A ring brush seals the suction shroud of a hull-cleaning robot against the steel. It wears out, and its thin flange must be clamped to the shroud's rim from below.

Radii are from the shroud's axis, heights from flat hull.
- Rim: 6 mm thick, underside at 22 mm, outside radius 174 mm, with twelve 6 mm holes on a 334 mm circle, 30° apart, the first 15° from the x axis.
- Brush flange: 1 mm thick, under the rim, out to 173 mm, with matching holes.
- The brush's back has a radius of 156.7 mm. Below it the bristles flare outward, past the clamp's inner edge.
- Screws go in from above, where a spanner reaches.
- Curved plate and a weld together may rise almost 16 mm.
- Three rolling supports begin at 181 mm radius.
- Brine and grit. One clamp for each of 200 robots a year.

A closed ring can't pass over the flared bristles, so the clamp is made as two equal halves that slip in from the sides. The three rolling supports would stand in their way, only 8 mm outside the ring, so they are fitted after it and come off for each brush change. A 1 mm gap at the joints lets both halves seat.

The flange's underside is at 21 mm and the hull may rise to almost 16, which leaves just over 5 mm. The ring takes 5 mm, so its underside is at 16 mm. A 12 mm M5 screw passes 6 mm of rim and 1 mm of flange, and ends flush after 5 mm of thread. Nothing hangs down to catch on a weld.

From 161 to 173 mm radius the ring covers the flange and clears the brush's back by 4.3 mm. Each half has six M5 threads, so there are no loose nuts to hold among wet bristles.

Stainless 316 stands the brine, and its threads outlast many brush changes if they are kept from galling on the screws, which are stainless too: at each change the threads are cleaned, and the screws go in with fresh threadlocker, which also lubricates them. The halves are laser-cut flat, then drilled and tapped in a jig; both are the same piece.

The model, in CadQuery:

```python
"""Skirt ring. One of two halves, which slip in sideways over the bristles and clamp the brush's flange from below. z = 0 is the ring's underside, 16 mm above flat hull"""

from math import cos, radians, sin
import cadquery as cq

SKIRT_RING_IN, SKIRT_RING_R, SKIRT_RING_T, SKIRT_PCD, SKIRT_SCREWS = 161, 173, 5, 334, 12


def polar(r, angle):
    return r * cos(radians(angle)), r * sin(radians(angle))


def circle_of(pcd, count, start=0):
    return [polar(pcd / 2, start + 360 * k / count) for k in range(count)]


SKIRT_HOLES = circle_of(SKIRT_PCD, SKIRT_SCREWS, 15)

half = (
    cq.Workplane("XY", origin=(0, 0.5, 0))
    .box(2 * SKIRT_RING_R + 20, SKIRT_RING_R + 10, SKIRT_RING_T, centered=(True, False, False))
)

ring = (
    cq.Workplane("XY")
    .circle(SKIRT_RING_R)
    .circle(SKIRT_RING_IN)
    .pushPoints(SKIRT_HOLES)
    .circle(2.5)
    .extrude(SKIRT_RING_T)
    .intersect(half)
)

result = ring
```
